This part holds a motor brush's contact plate down and must come out with a common screwdriver when the brush is changed. It goes into an insulating holder with an M16 × 1 thread that runs 5.5 mm down from the rim; the plate's top lies 6.5 mm below the rim, is 12 mm long, and carries up to 78 V. A rubber cover lies flat over the rim, so nothing may stand above it. Tightening torque is 1 Nm, the place is hot, and 12,000 are needed a year.

The plug touches a live plate and can be reached by hand, so it has to insulate, stay stiff when hot and hold a fine thread. Phenolic laminate does that, turned and then slotted by milling.

It is 6.3 mm long, which leaves its top 0.2 mm below the rim. The holder's thread stops short of the plate, so the lowest 2.5 mm of the plug is a plain nose of 13 mm diameter, wide enough to cover the 12 mm plate. Above it 3.8 mm are threaded, with a 0.5 mm chamfer to start them.

At 1 Nm the thrust is about 1 / (0.2 × 0.016) = 310 N. Half of 3.3 mm of full thread on a 15 mm core shears at 4 MPa, which the laminate bears easily. The driver slot is 12 mm long and 1.5 mm wide and deep; it stops inside the thread and leaves it whole.

The part in build123d (millimetres):

```python
"""Brush plug. Holds the contact plate down; 1 Nm on its slot loads the short, fine thread with 4 MPa.
z = 0 is the nose's end, on the plate 6.5 mm below the holder's rim; z rises toward the rim."""

from build123d import *

EDGE = 0.5
PLUG_D = 16
PLUG_L = 6.3
NOSE_D = 13
NOSE_L = 2.5
DRIVER_SLOT = 1.5
DRIVER_SLOT_L = 12


def rims(part, *places):
    """The round edges at each (diameter, z)."""
    circles = part.edges().filter_by(GeomType.CIRCLE)
    return [e for e in circles for d, z in places if abs(2 * e.radius - d) < 1e-3 and (e.arc_center - Vector(0, 0, z)).length < 1e-3]


def stepped(steps, bore=0):
    """Half the section of a stepped shaft."""
    return [(bore / 2, steps[0][1]), *[(d / 2, z) for d, *ends in steps for z in ends], (bore / 2, steps[-1][2])]


with BuildPart() as plug:
    with BuildSketch(Plane.XZ):
        Polygon(*stepped([(NOSE_D, 0, NOSE_L), (PLUG_D, NOSE_L, PLUG_L)]), align=None)
    revolve(axis=Axis.Z)
    chamfer(rims(plug, (PLUG_D, NOSE_L)), EDGE)
    with BuildSketch(Plane.XY.offset(PLUG_L)):
        SlotOverall(DRIVER_SLOT_L, DRIVER_SLOT)
    extrude(amount=-DRIVER_SLOT, mode=Mode.SUBTRACT)

result = plug.part
```
